The front ring of this oil gauge clamps the window and shields its joint from rain, to IP55. Our datum is the front face of the body's rim.

The rim is 134 mm in diameter and up to 6.5 mm thick, with a 109 mm recess for the window. It has six M4 threads, evenly spaced on a 123 mm circle from three o'clock. The 107 mm glass rests on a soft seal; its front must end 1.7 mm behind the datum. A gasket on the glass, 106.5 mm outside, 97 mm inside and 2 mm thick, fills that gap. Overtightened screws must not load the glass further.

Nothing, screw heads included, may stand more than 18 mm in front of the datum. The wiring box begins 17 mm behind it. The ring can be touched, so earth it through the body. Expect -30 to +90 °C. Please plan for 3,000 a year.

The ring seats metal to metal on the rim. That stops the gasket at 1.7 mm, a squeeze of 15%, however hard the screws are tightened. The seat is left unpainted, so it also earths the ring.

A die casting in A380 gives front and skirt in one piece, with similar walls of 3 and 2.7 mm. Seat and skirt bore are then turned, and the outside is painted.

The 97 mm opening covers the glass's edge by 5 mm all round.

The skirt is 140 mm outside and bored to 134.6 mm, 0.3 mm clear of the rim all round. It hangs 13 mm behind the seat, at least 6.5 mm past the rim's back, so rain drips off behind the joint. It still ends 4 mm short of the wiring box.

Six 4.5 mm holes take M4 screws. With 3.1 mm pan heads on the 3 mm front, the ring projects 6.1 mm of the 18 mm allowed.

The part in build123d (millimetres):

```python
"""Bezel."""

from math import cos, radians, sin, tan
from build123d import *

CLEAR = {3: 3.4, 4: 4.5}
STOCK = 0.5
DRAFT = 1.5
SLOPE = tan(radians(DRAFT))
BEZEL_D, BEZEL_H, BEZEL_T, WINDOW_D, BEVEL_D, BEVEL_H, STEP_D, SCREW_CIRCLE = 140, 16, 3, 97, 105, 1.8, 99.5, 123
SKIRT_ID = 134.6
DOWN = (Align.CENTER, Align.CENTER, Align.MAX)


def polar(r, angle):
    return r * cos(radians(angle)), r * sin(radians(angle))


def circle_of(r, count, start=0):
    return [polar(r, start + 360 * k / count) for k in range(count)]


BEZEL_SCREWS = circle_of(SCREW_CIRCLE / 2, 6)


def outline(*corners, plane=Plane.XZ):
    """A closed sketch through the corners; a third number rounds that corner."""
    with BuildSketch(plane) as sketch:
        Polygon(*[c[:2] for c in corners], align=None)
        for x, y, radius in (c for c in corners if len(c) == 3):
            fillet(sketch.vertices().sort_by_distance((x, y, 0))[0], radius)
    return sketch.sketch


def bezel_casting():
    """Its seat lies on z = 0; the skirt hangs over the body's rim."""
    out, skirt, window, end = BEZEL_D / 2, SKIRT_ID / 2, WINDOW_D / 2, BEZEL_T - BEZEL_H - STOCK
    lean = BEZEL_H * SLOPE / 2
    with BuildPart() as part:
        revolve(outline((window - STOCK + lean, -STOCK), (skirt - STOCK - 3 * lean, -STOCK, 0.8), (skirt - STOCK, end), (out, end),
                        (out - lean, BEZEL_T, 0.8), (BEVEL_D / 2, BEZEL_T), (STEP_D / 2, BEZEL_T - BEVEL_H), (window - STOCK, BEZEL_T - BEVEL_H)), Axis.Z)
    return part.part


casting = bezel_casting()
with BuildPart() as part:
    add(casting)
    split(bisect_by=Plane.XY.offset(BEZEL_T - BEZEL_H))
    Cylinder(SKIRT_ID / 2, BEZEL_H, align=DOWN, mode=Mode.SUBTRACT)
    Hole(WINDOW_D / 2)
    with Locations(BEZEL_SCREWS):
        Hole(CLEAR[4] / 2)

result = part.part
```
